A coolant valve's spring needs something to push against at the open end of its chamber. The spring is 4.9 mm outside and 3.7 mm inside, and presses with 13.4 N in use and about 16 N if forced solid.

The part drops into a 7.4 mm recess, onto a step whose inner edge is 5.6 mm across and whose root has a 0.15 mm radius. The body's 0.35 mm lip is then rolled inward at 45° over the part's outer rear edge and holds it for good. The recess can be cut to suit any thickness up to 2 mm. Water-glycol at 2.1 l/min flows through the middle and needs at least 8 mm². Assembly is by hand, 50,000 a year, so a part that can go in the wrong way round will.

A plain washer does this, made the same on both sides so that it has no wrong way round. It is 7.35 mm across, which leaves 0.05 mm of play in the recess, and its 3.6 mm bore gives 10.2 mm² for the flow while the spring's end still rests on metal.

Each side has a 0.3 mm chamfer at 45°. One clears the radius in the step's root; the other is the face that the lip is rolled onto. Both run into the rim with a 0.35 mm radius, so the lip bends round a curve and not over an edge. At 1.2 mm thick, about 0.3 mm of straight rim remains between them.

Nothing here is bent, so free-cutting 303 stainless is fine. The washer is drilled, turned and parted off in one chucking, then passivated.

CAD program (CadQuery, mm):

```python
"""Spring seat."""

import cadquery as cq

PASSAGE_D = 3.6
SEAT_L, SEAT_CHAMFER = 1.2, 0.3
LIP_D = 8.1
LIP_WALL = 0.35
PLAY = 0.05  # sliding fits, on the diameter
SEAT_BORE = LIP_D - 2 * LIP_WALL
SEAT_D = SEAT_BORE - PLAY

seat = (
    cq.Workplane("XY")
    .circle(SEAT_D / 2)
    .circle(PASSAGE_D / 2)
    .extrude(-SEAT_L)
    # one chamfer clears the step's corner, the other lies under the lip
    .edges("%CIRCLE")
    .edges(cq.selectors.RadiusNthSelector(-1))
    .chamfer(SEAT_CHAMFER)
    .edges("%CIRCLE")
    .edges(cq.selectors.RadiusNthSelector(-1))
    .fillet(LIP_WALL)
)

result = seat
```
